This floor of a benchtop centrifuge carries its drive, guard and electrics and joins them to the plastic housing; 3,000 a year, without welding. In mm from the motor's axis (x right, y forward, z above the floor), the housing, 270×360 outside (y −135 to 225) with 26 mm corners and 3 mm walls leaning in 2°, rests at y −88 and 188 and takes M4 side screws at y −65 and 165, z 11; M4 feet sit at (±96.5, −104) and (±96.5, 190), motor mounts at (±14.8, ±14.8), bowl legs at (±85, ±35), the supply's 77×105 M3 hole pattern round (−40, 150), the drive board's 94×86 round (70, 165), a 12.7 mm fuse holder with 12 mm flats at (−116, −64) and a 47×20 rear-facing inlet at x −83, z 15.4. It bears 6 kg and a 100 N upward pull at y 157, is the common earth, and must admit cooling air and drain the drips that run off the supply's hood at (−100, 150).

The floor has to conduct to earth and hold threads without welding, so I laser cut it from 2 mm galvanised steel DX51D, bend it on a brake, and press in nuts, studs and standoffs.

Two side rails, 256 mm long, are bent to 92° and so follow the housing's 2° lean. Each has two 5.4 mm holes for M4 clinch nuts. The 100 N pull lands almost wholly on the front pair: 100 × (157 + 65) / 230 / 2 = 48 N per screw.

Four flat lugs, 12 mm wide, reach under the housing's walls. They start 4 mm beyond the rails' ends, so the bends do not distort them. A 64 mm wide tab stands up at the rear for the inlet, with a relief slot at each end of its bend.

Air enters through two groups of ten slots, each 40 x 3 mm: 20 × 118 mm² = 24 cm² in all. Three more such slots drain the drips.

The part in CadQuery (millimetres):

```python
"""Base. z counts from the bench; the floor's top face, the brief's zero, lies at z = 22."""

from math import cos, radians, sin, tan
import cadquery as cq

WIDTH = 270
WALL = 3
DRAFT = 2
BOTTOM = 22
PLAY = 0.3
CLEAR_M3 = 3.4
CLEAR_M4 = 4.5
SIDE_SCREW_Y, SIDE_SCREW_Z = (-65, 165), 33
SHEET, BEND_R, BASE_Z, CLINCH_HOLE, CLINCH_M3 = 2, 2, 20, 5.4, 4.2
FEET = [(s * 96.5, y) for y in (-104, 190) for s in (-1, 1)]
INLET_X = -83
INLET_Y = -130.4
INLET_Z = 37.4
INLET_CUT, TAB_W, TAB_TOP = (47, 20), 64, 53
BASE_REAR, BASE_FRONT, RAIL_Y, RAIL_H = -129, 220, (-78, 178), 17
LUG_Y, LUG_W, AIR_SLOT = (-88, 188), 12, (40, 3)  # the housing stands on four lugs
SUPPLY = (-40, 150)
HOOD_W = 106
HOOD_FALL = 4
HOOD_X = SUPPLY[0] + 48.5 - BEND_R - (BEND_R + SHEET) * sin(radians(HOOD_FALL))
FUSE, FUSE_ANGLE, FUSE_D, FUSE_FLATS = (-116, -64, BASE_Z), 110, 12.7, 12
BASE_STUDS = [(-52, -62), (-112, 96), (68, -108)]  # earth for inlet, supply and motor
DRIVE = (70, 165)
DRIVE_SIZE = (104, 96)
TIE_BARS = [(-114, -5), (-114, 35), (40, 70), (62, 70)]
MOUNTS = [(21 * cos(radians(a)), 21 * sin(radians(a))) for a in (45, 135, 225, 315)]


def grid(center, dx, dy, nx, ny):
    """Points of a grid around a center."""
    return [
        (center[0] + (i - (nx - 1) / 2) * dx, center[1] + (j - (ny - 1) / 2) * dy)
        for i in range(nx)
        for j in range(ny)
    ]


SUPPLY_HOLES = grid(SUPPLY, 77, 105, 2, 2)
DRIVE_HOLES = grid(DRIVE, DRIVE_SIZE[0] - 10, DRIVE_SIZE[1] - 10, 2, 2)
LEGS = grid((0, 0), 170, 70, 2, 2)


def flange(width, length, angle=90):
    """A bend and its straight leg, rising from a sheet edge that lies on the y axis and looks toward +x."""
    leg = (
        cq.Workplane("XY")
        .box(length, width, SHEET, centered=(False, True, False))
        .translate((0, 0, -SHEET - BEND_R))
        .rotate((0, 0, 0), (0, 1, 0), -angle)
        .translate((0, 0, SHEET + BEND_R))
    )
    return (
        cq.Workplane("YZ")
        .center(0, SHEET / 2)
        .rect(width, SHEET)
        .revolve(angle, (0, SHEET / 2 + BEND_R), (-1, SHEET / 2 + BEND_R))
        .union(leg)
    )


def lean_in(z):
    return (z - BOTTOM) * tan(radians(DRAFT))


def fuse_barrel(play=0.0):
    flats = cq.Workplane("XY").rect(FUSE_FLATS + play, 2 * FUSE_D).extrude(28)
    return cq.Workplane("XY").circle((FUSE_D + play) / 2).extrude(28).intersect(flats)


bend = SHEET + BEND_R
edge, tab = WIDTH / 2 - WALL - lean_in(BASE_Z + bend) - bend - PLAY, INLET_Y + bend

base = (
    cq.Workplane("XY", origin=(0, 0, BASE_Z))
    .moveTo(0, (BASE_REAR + BASE_FRONT) / 2)
    .rect(2 * edge, BASE_FRONT - BASE_REAR)
    .extrude(SHEET)
    .edges("|Z")
    .fillet(13.5)
)
for y in LUG_Y:
    lug = (
        cq.Workplane("XY", origin=(0, y, BASE_Z))
        .rect(WIDTH - 1, LUG_W)
        .extrude(SHEET)
        .edges("|Z")
        .fillet(1.5)
    )
    base = base.union(lug)

base = (
    base.pushPoints([(INLET_X, tab - 5)])
    .rect(TAB_W, 10)
    .cutThruAll()
    .pushPoints(grid((INLET_X, tab), TAB_W + SHEET, 0, 2, 1))
    .slot2D(8, SHEET, 90)
    .cutThruAll()  # bend reliefs
    .pushPoints(FEET)
    .circle(CLEAR_M4 / 2)
    .cutThruAll()
    .pushPoints(MOUNTS + LEGS)
    .circle(CLEAR_M4 / 2 + 0.25)
    .cutThruAll()
)
for places, d in ((SUPPLY_HOLES, CLEAR_M3), (DRIVE_HOLES, CLINCH_M3), (BASE_STUDS, 4)):
    base = base.pushPoints(places).circle(d / 2).cutThruAll()
base = (
    base.pushPoints(grid((10, -75), 8, 0, 10, 1) + grid(DRIVE, 8, 0, 10, 1))
    .slot2D(*AIR_SLOT, 90)
    .cutThruAll()  # air inlets
    .pushPoints(grid((HOOD_X - HOOD_W, SUPPLY[1]), 6, 0, 3, 1))
    .slot2D(*AIR_SLOT, 90)
    .cutThruAll()  # drains under the hood's edge
    .pushPoints([p for bar in TIE_BARS for p in grid(bar, 7, 0, 2, 1)])
    .rect(3, 6)
    .cutThruAll()
)

for s in (-1, 1):
    rail = (
        flange(RAIL_Y[1] - RAIL_Y[0], RAIL_H, 90 + DRAFT)
        .rotate((0, 0, 0), (0, 0, 1), 90 - s * 90)
        .translate((s * edge, sum(RAIL_Y) / 2, BASE_Z))
    )
    base = base.union(rail)
base = base.union(
    flange(TAB_W, TAB_TOP - BASE_Z - bend)
    .rotate((0, 0, 0), (0, 0, 1), -90)
    .translate((INLET_X, tab, BASE_Z))
)

for s in (-1, 1):
    corner = (
        cq.Workplane("XZ", origin=(INLET_X, INLET_Y, TAB_TOP))
        .polyline([(s * TAB_W / 2, 0), (s * (TAB_W / 2 - 3.5), 0), (s * TAB_W / 2, -25)])
        .close()
        .extrude(2 * SHEET, both=True)
    )
    base = base.cut(corner)  # clears the housing's corner

base = base.cut(cq.Workplane("XZ", origin=(INLET_X, INLET_Y, INLET_Z)).box(*INLET_CUT, 3 * SHEET))

for s in (-1, 1):
    for y in SIDE_SCREW_Y:
        screw = (
            cq.Workplane("XY")
            .cylinder(15, CLINCH_HOLE / 2)
            .rotate((0, 0, 0), (0, 1, 0), s * (90 - DRAFT))
            .translate((s * (WIDTH / 2 - lean_in(SIDE_SCREW_Z)), y, SIDE_SCREW_Z))
        )
        base = base.cut(screw)

base = base.cut(fuse_barrel(0.2).rotate((0, 0, 0), (0, 0, 1), FUSE_ANGLE).translate(FUSE))

result = base
```
